Fittings on a caravan window are screwed through both acrylic skins, and this part takes the screws on the weather side. Datum: the outer face of the pane, midway between two 8 mm holes 20 mm apart.

- The skins are 5.8 mm thick together, with tolerance.
- The fitting inside has a recess for each pin, 7.4 mm in diameter and 2.5 mm deep.
- Its two 3.5 mm thread-cutting screws reach 7.5 mm outward from the pane's inner face.
- An EPDM gasket, 32.6 × 12.6 × 3 mm, keeps rain out and wants 10 to 25% squeeze.
- The flat round the holes is 47 mm long and reaches 8.3 mm to the side where the pane bulges. Height up to 14 mm.
- Worst pull on one screw: 450 N.
- Sun, spray, −20 to 60 °C.

Each window uses three, so 30,000 a year.

The part has to be nut, washer and rain cover at once, which suits one injection moulding in black PA6-GF30.

The body is 44 × 16 mm and 5.4 mm high, hollow underneath to a depth of 2.4 mm. Its 1.2 mm rim lands on the pane, so the 3 mm gasket is always squeezed by 0.6 mm, or 20%, however hard the screws are driven.

Two hollow pins, 7.4 mm at the root, pass through the skins and end 1.5 mm beyond the inner face. That is 1 mm short of the recess floor, so the screws clamp the skins even when they are thin.

The pilot holes are 2.9 mm, for a 3.5 mm screw, and 11 mm deep, so the screw never bottoms. With 6 mm of full thread, 450 N shears the nylon at 450 / (π × 3.5 × 6) = 7 MPa. Walls are drafted to leave the two halves of the mould.

The model, in CadQuery:

```python
"""Cap."""

import math

import cadquery as cq

DRAFT = 1
SKIN, FORMED = 3, 2.8  # both sheets, and what forming leaves of the outer one
PITCH = 20
CAP_L, CAP_W, CAP_R = 44, 16, 4
CAP_T, CAP_RIM, CAP_PIN_D, PILOT_D, PILOT_L = 3, 1.2, 7.4, 2.9, 11
PIN_UP = 1.5
GASKET_T = 3
SQUEEZE = 0.6
CAP_HOLLOW = GASKET_T - SQUEEZE  # the cap's rim lands on the pane and so sets the squeeze
CAP_Y = SKIN + FORMED
SCREWS = [(-PITCH / 2, 0), (PITCH / 2, 0)]


def rounded_rect(length, width, radius):
    return cq.Sketch().rect(length, width).vertices().fillet(radius)


cap = (
    cq.Workplane("XY")
    .placeSketch(rounded_rect(CAP_L, CAP_W, CAP_R))
    .extrude(CAP_HOLLOW + CAP_T, taper=2 * DRAFT)
    .faces(">Z")
    .edges()
    .fillet(1.5)
)

hollow = (
    cq.Workplane("XY")
    .placeSketch(rounded_rect(CAP_L - 2 * CAP_RIM, CAP_W - 2 * CAP_RIM, CAP_R - CAP_RIM))
    .extrude(CAP_HOLLOW, taper=2 * DRAFT)
)
cap = cap.cut(hollow)

pin_l = CAP_HOLLOW + CAP_Y + PIN_UP
pin_tip_r = CAP_PIN_D / 2 - pin_l * math.tan(math.radians(DRAFT))
pin = cq.Solid.makeCone(pin_tip_r, CAP_PIN_D / 2, pin_l)
for x, y in SCREWS:
    cap = cap.union(cq.Workplane(obj=pin.translate(cq.Vector(x, y, -CAP_Y - PIN_UP))))

pilots = (
    cq.Workplane("XY", origin=(0, 0, -CAP_Y - PIN_UP))
    .pushPoints(SCREWS)
    .circle(PILOT_D / 2)
    .extrude(PILOT_L, taper=0.6 * DRAFT)
)
cap = cap.cut(pilots)

result = cap
```
